A CNC rotary table turns its work on this shaft, lying or upright. Distances run back from the flat nose face.
- Nose: ISO 702-1 A2-8 chucks and faceplate; 70 mm bar must pass right through.
- Front lip seal: 210 mm, at 2.5 to 17.5 mm.
- Main bearing: 200 mm bore, at 29 to 54 mm, clamped from behind by a ring with twelve M8 screws on a 183 mm circle.
- Worm wheel: 130 mm bore, front face at 101 mm; twelve M10 screws and two 8 mm dowels on a 148 mm circle.
- Rear bearing: 120 mm bore, at 155 to 183 mm, then a 120 mm lip seal.
- Brake: 85 mm pilot, sixteen M8 screws on a 99 mm circle, seated at 198.15 mm.
- Loads: 5.16 kN axial, or 2.05 kN radial 210 mm ahead of the nose; 1,570 N m from the wheel.
- Faceplate run-out: 0.02 mm.
- Volume: 60 a year.

Bearings and nose set the diameters here, not strength. Between wheel and nose the thinnest section is 166 mm outside and 77.7 mm inside, and a 1,570 N m shock shears it, screw holes aside, at only 1,570,000/855,000 = 1.8 MPa.

The shaft is turned from a hollow 42CrMo4 forging. Nose and front seal track are hardened against chuck changes and lip wear. The seats are ground in one holding, because any error between bearing and nose shows as run-out.

Behind the 218 mm collar the steps only get smaller: 200, 166, 130, 120 mm. Bearing, clamp ring, wheel and rear bearing therefore all go on from the tail.

The main seat ends 0.3 mm short of the bearing's rear face, so the clamp ring presses on the bearing and not on the shaft. The rear seal's track is 0.08 mm smaller than the rear bearing's seat, and the bearing passes over it freely. The bore leaves 3.85 mm around a 70 mm bar.

The model, in CadQuery:

```python
"""Spindle, nose up. The flat nose face is at Z = 0, and the brief's distances run down from it, to -Z.

The height constants (NOSE_Z, MAIN_TOP and the like) count up from the table's base instead, where that face is at 270.
"""

from math import cos, dist, radians, sin
import cadquery as cq


def ring(circle, count, start=0):
    """Places on a bolt circle."""
    return [polar(circle / 2, start + 360 * k / count) for k in range(count)]


def polar(r, angle):
    return r * cos(radians(angle)), r * sin(radians(angle))


CORE = {3: 2.5, 5: 4.2, 6: 5, 8: 6.8, 10: 8.5, 12: 10.2, 16: 14}
TAP_DEPTH = {3: 9, 5: 12, 6: 13, 8: 20, 10: 19, 12: 22, 16: 24}
DRILL_DEPTH = {3: 11, 5: 15, 6: 16, 8: 23, 10: 24, 12: 28, 16: 30}
DOWEL_IN = 15
DOWEL_HOLE = 7.98
SLIP = 0.04
NOSE_Z = 270
NOSE_D, NOSE_H, NOSE_SLOPE, FLANGE_D, NOSE_CIRCLE, BORE = 139.719, 16, 0.125, 210, 171.4, 77.7
BUTTON_AT, *NOSE_HOLES = ring(NOSE_CIRCLE, 12)
BUTTON_D = 23.8
BUTTON_SINK = 10
MAIN_BEARING = (200, 260, 25)
MAIN_Z = 216
MAIN_TOP = MAIN_Z + MAIN_BEARING[2]
COLLAR_D = 218
NIP = 0.3
BODY_D, REGISTER_D, TAIL_D = 166, 130, 120
TAIL_TRACK_D, TAIL_SEAT_D = TAIL_D - SLIP, TAIL_D + 0.04  # the rear bearing passes the seal's track, and loses its play on its seat
REAR_BEARING, REAR_Z = (TAIL_D, 180, 28), 87
TAIL_LEAD_IN = 114.5, 6  # DIN 3760: diameter at the end, length
RETAINER_SCREWS = ring(183, 12, 15)
WORM_Z = 152
WHEEL_W = 34
WHEEL_TOP = WORM_Z + WHEEL_W / 2
WHEEL_SCREWS, WHEEL_DOWELS = ring(148, 12), ring(148, 2, 15)
DECK_Z = 70
DISC_T = 1.5
DISC_GAP = 0.15
DISC_Z = DECK_Z - DISC_GAP - DISC_T
SHIM_T = 2  # spacer between this shaft's tail and the brake disc, ground to leave DISC_GAP from the disc to the housing's face at DECK_Z
TAIL_Z = DECK_Z - DISC_GAP + SHIM_T
DISC_SCREWS = ring(99, 16)
PILOT_D = 85
PILOT_L = 8


def broken(*corners):
    """A turned outline of (r, z); a third number chamfers that corner."""
    points = []
    for k, (r, z, *size) in enumerate(corners):
        if not size:
            points.append((r, z))
            continue
        for near in (corners[k - 1], corners[(k + 1) % len(corners)]):
            share = size[0] / dist((r, z), near[:2])
            points.append((r + share * (near[0] - r), z + share * (near[1] - z)))
    return points


def lowered(outline, z0):
    return [(r, z - z0) for r, z in outline]


SPINDLE = lowered(broken(
    (TAIL_LEAD_IN[0] / 2, TAIL_Z), (TAIL_TRACK_D / 2, TAIL_Z + TAIL_LEAD_IN[1]), (TAIL_TRACK_D / 2, REAR_Z - 1), (TAIL_SEAT_D / 2, REAR_Z - 1),
    (TAIL_SEAT_D / 2, REAR_Z + REAR_BEARING[2]), ((REGISTER_D - SLIP) / 2, REAR_Z + REAR_BEARING[2], 0.5),
    ((REGISTER_D - SLIP) / 2, WHEEL_TOP), (BODY_D / 2, WHEEL_TOP, 1), (BODY_D / 2, MAIN_Z + NIP),
    (MAIN_BEARING[0] / 2, MAIN_Z + NIP, 1), (MAIN_BEARING[0] / 2, MAIN_TOP), (COLLAR_D / 2, MAIN_TOP, 0.5),
    (COLLAR_D / 2, MAIN_TOP + 8, 0.5), (FLANGE_D / 2, MAIN_TOP + 8), (FLANGE_D / 2, NOSE_Z, 1.5), (NOSE_D / 2, NOSE_Z),
    (NOSE_D / 2 - NOSE_SLOPE * NOSE_H, NOSE_Z + NOSE_H, 1), (BORE / 2, NOSE_Z + NOSE_H, 1),
    (BORE / 2, DISC_Z + PILOT_L + 1), (PILOT_D / 2, DISC_Z + PILOT_L + 1), (PILOT_D / 2, TAIL_Z, 0.5)), NOSE_Z)
DOWN, UP = -1, 1


def turned(outline):
    return cq.Workplane("XZ").polyline(outline).close().revolve(360, (0, 0, 0), (0, 1, 0))


def drill(body, z, way, places, d, depth):
    holes = cq.Workplane("XY", origin=(0, 0, z)).pushPoints(places).circle(d / 2).extrude(way * depth)
    return body.cut(holes)


def tap(body, z, way, places, size):
    body = drill(body, z, way, places, size, TAP_DEPTH[size])
    return drill(body, z, way, places, CORE[size], DRILL_DEPTH[size])


spindle = turned(SPINDLE)
spindle = tap(spindle, 0, DOWN, NOSE_HOLES, 16)
spindle = drill(spindle, 0, DOWN, [BUTTON_AT], BUTTON_D, BUTTON_SINK)
spindle = tap(spindle, -BUTTON_SINK, DOWN, [BUTTON_AT], 6)
spindle = tap(spindle, MAIN_Z + NIP - NOSE_Z, UP, RETAINER_SCREWS, 8)
spindle = tap(spindle, WHEEL_TOP - NOSE_Z, UP, WHEEL_SCREWS, 10)
spindle = drill(spindle, WHEEL_TOP - NOSE_Z, UP, WHEEL_DOWELS, DOWEL_HOLE, DOWEL_IN + 2)
spindle = tap(spindle, TAIL_Z - NOSE_Z, UP, DISC_SCREWS, 8)

result = spindle
```
